The lid of a sheet-steel control box is drawn down by one M4 screw at each corner, 10 mm from both inner wall faces. The walls are 1.5 mm thick, too thin to thread. A foam gasket in the lid, 3 mm thick, seals on the walls' front edges, and the lid must stop 2 mm in front of those edges however hard the screw is turned. The screws reach 4.5 mm past the lid. With four to a box, 24 of the pieces that take the screws are needed a year.

One small block can be both nut and stop. It is 20 x 20, so a thread in its middle lies 10 from both walls when the block sits in the corner.

It is 8 thick and welded in with 2 mm standing proud of the walls' edges. The lid lands on steel there, and the 3 mm foam is squeezed by 1 mm, no more. The other 6 mm lie against the walls for the weld.

The M4 thread goes right through, deeper than the 4.5 mm that the screw uses. The blocks are S235 plate, cut by laser with 2 mm corners and then tapped. The thread is masked when the box is painted.

The part in build123d (millimetres):

```python
"""Box corner."""

from functools import cache
from typing import NamedTuple
from build123d import *

X, Y, Z = Vector(1, 0, 0), Vector(0, 1, 0), Vector(0, 0, 1)
UP = (Align.CENTER, Align.CENTER, Align.MIN)
CLEARANCE = {4: 4.5, 5: 5.5, 6: 6.6, 8: 9}
CAP_HEAD = {4: 7, 5: 8.5, 6: 10, 8: 13}
CLINCH = {4: (5.4, 7.9, 2), 5: (6.4, 8.7, 2)}  # hole, body, height
RIVET_HOLE = 7
RIVET_HEAD = 1
TUBE, TUBE_WALL = 50, 2.3
WIDTH = 600
BAY = 800
MIDDLE = WIDTH / 2
REAR_X = BAY + TUBE
EAR_X = REAR_X + RIVET_HEAD
BOX_W, BOX_H, BOX_D, BOX_Z, BOX_T = 560, 350, 153, 385, 1.5
LID_GAP = 2
BOX_CORNER = 20
BOX_CORNER_T = 8


class Bore(NamedTuple):
    """A hole from a point on a face: "plain", "drill", "tap" or "ream"."""
    at: Vector
    along: Vector
    d: float
    depth: float
    kind: str = "plain"


class Fixing(NamedTuple):
    """Screws or pins of one size: where they cross the joint's face, and the way that they go in."""
    points: list
    way: Vector
    d: float

    def into(self, depth, kind="tap", d=None):
        return [Bore(Vector(p), self.way, d or self.d, depth, kind) for p in self.points]

    def through(self, thick, kind="plain", d=None):
        return [Bore(Vector(p) - self.way * thick, self.way, d or CLEARANCE[self.d], thick, kind) for p in self.points]

    def sunk(self, thick, grip):
        return self.through(thick) + [h._replace(depth=thick - grip) for h in self.through(thick, d=CAP_HEAD[self.d] + 1)]

    def clinched(self, thick):
        return self.into(thick, "drill", CLINCH[self.d][0])

    def riveted(self):
        return self.shifted(RIVET_HEAD).into(TUBE_WALL, "plain", RIVET_HOLE)

    def nuts(self, thick):
        return [at * Rot(X=180) for at in self.seats(-thick)]

    def seats(self, grip):
        return [Plane(Vector(p) - self.way * grip, z_dir=-self.way).location for p in self.points]

    def shifted(self, amount):
        return self._replace(points=[Vector(p) + self.way * amount for p in self.points])

    def only(self, *picked):
        return self._replace(points=[self.points[k] for k in picked])

    def placed(self, place):
        return Fixing([spot(place, p) for p in self.points], spot(place, self.way) - place.position, self.d)

    def on(self, place):
        """The same pattern in the coordinates of the piece at that place."""
        return self.placed(place.inverse())


def spot(place, *point):
    return (place * Pos(Vector(*point))).position


def pair(pitch, middle=0):
    return middle - pitch / 2, middle + pitch / 2


def grid(pitches, z=0):
    return [(x, y, z) for x in pair(pitches[0]) for y in pair(pitches[1])]


def facing(origin, z_dir, x_dir):
    return Plane(origin, x_dir=x_dir, z_dir=z_dir).location


BOX_AT = facing((EAR_X, MIDDLE, BOX_Z), X, Y)
LID_FIX = Fixing(grid([side - 2 * BOX_T - BOX_CORNER for side in (BOX_W, BOX_H)], BOX_D + LID_GAP), -Z, 4).placed(BOX_AT)


def drill(*patterns):
    holes = [hole for pattern in patterns for hole in pattern]
    for d, depth in sorted({(h.d, h.depth) for h in holes}):
        with Locations([Plane(h.at, z_dir=h.along) for h in holes if (h.d, h.depth) == (d, depth)]):
            Cylinder(d / 2, depth, align=UP, mode=Mode.SUBTRACT)


def plate(size, thick, corner=0, holes=()):
    with BuildPart() as part:
        with BuildSketch():
            RectangleRounded(*size, corner) if corner else Rectangle(*size)
        extrude(amount=thick)
        drill(holes)
    return part.part


BOX_CORNER_HOLES = [Bore(Vector(0, 0, BOX_CORNER_T), -Z, LID_FIX.d, BOX_CORNER_T, "tap")]


@cache
def make_box_corner():
    return plate((BOX_CORNER, BOX_CORNER), BOX_CORNER_T, 2, BOX_CORNER_HOLES)


result = make_box_corner()
```
